- Fends a robot's squeegee off walls and door frames, one at each end of the bar.
- It turns on an upright shoulder screw: 10 mm shoulder, 25 mm long between the bar's top and a 16 mm head.
- From the machine's middle the screw is at 430 mm, while the blade and its strap end at 434 mm. The wall must never reach them.
- As the squeegee swings, a tyre comes within 56 mm of the screw's centre.
- Scrapes along walls with up to 300 N, wet, with no grease.
- Must not mark paint or stone.
- 600 a year.

Running dry on a steel screw, in water, against painted walls points to acetal: it slides without grease and is softer than stone or steel. At 600 a year it is turned from bar, which needs no mould.

The diameter is 80 mm. That puts the rim at 470 mm, 36 mm beyond the strap, and still leaves 16 mm to the tyre at the closest point.

The roller is 24.5 mm thick, so it has 0.5 mm of play on the 25 mm shoulder and turns freely once the screw is tight. The 10.1 mm bore runs straight on the screw: 300 / (10 × 24.5) = 1.2 MPa, low enough to do without a bush. Both rims are chamfered by 5 mm, so that the roller rides over ledges and doesn't dig in.

The model, in build123d:

```python
"""End roller."""

from build123d import *

PIN_D = 10
END_ROLLER_D = 80


def outline(corners, r=0):
    """A polygon; a corner may carry its own radius as a third number."""
    face = Face(Wire.make_polygon([c[:2] for c in corners]))
    face = face if face.normal_at().Z > 0 else Face(Wire.make_polygon([c[:2] for c in corners[::-1]]))
    for x, y, *own in corners:
        if radius := (own[0] if own else r):
            face = face.fillet_2d(radius, [face.vertices().sort_by_distance((x, y, 0))[0]])
    return face


def lathe(profile, mode=Mode.ADD):
    """Revolves (diameter, z) corners about z."""
    revolve(Plane.XZ * outline([(d / 2, *rest) for d, *rest in profile]), Axis.Z, mode=mode)


with BuildPart() as roller:
    lathe([(PIN_D + 0.1, 0), (END_ROLLER_D - 10, 0), (END_ROLLER_D, 5), (END_ROLLER_D, 19.5), (END_ROLLER_D - 10, 24.5), (PIN_D + 0.1, 24.5)])

result = roller.part
```
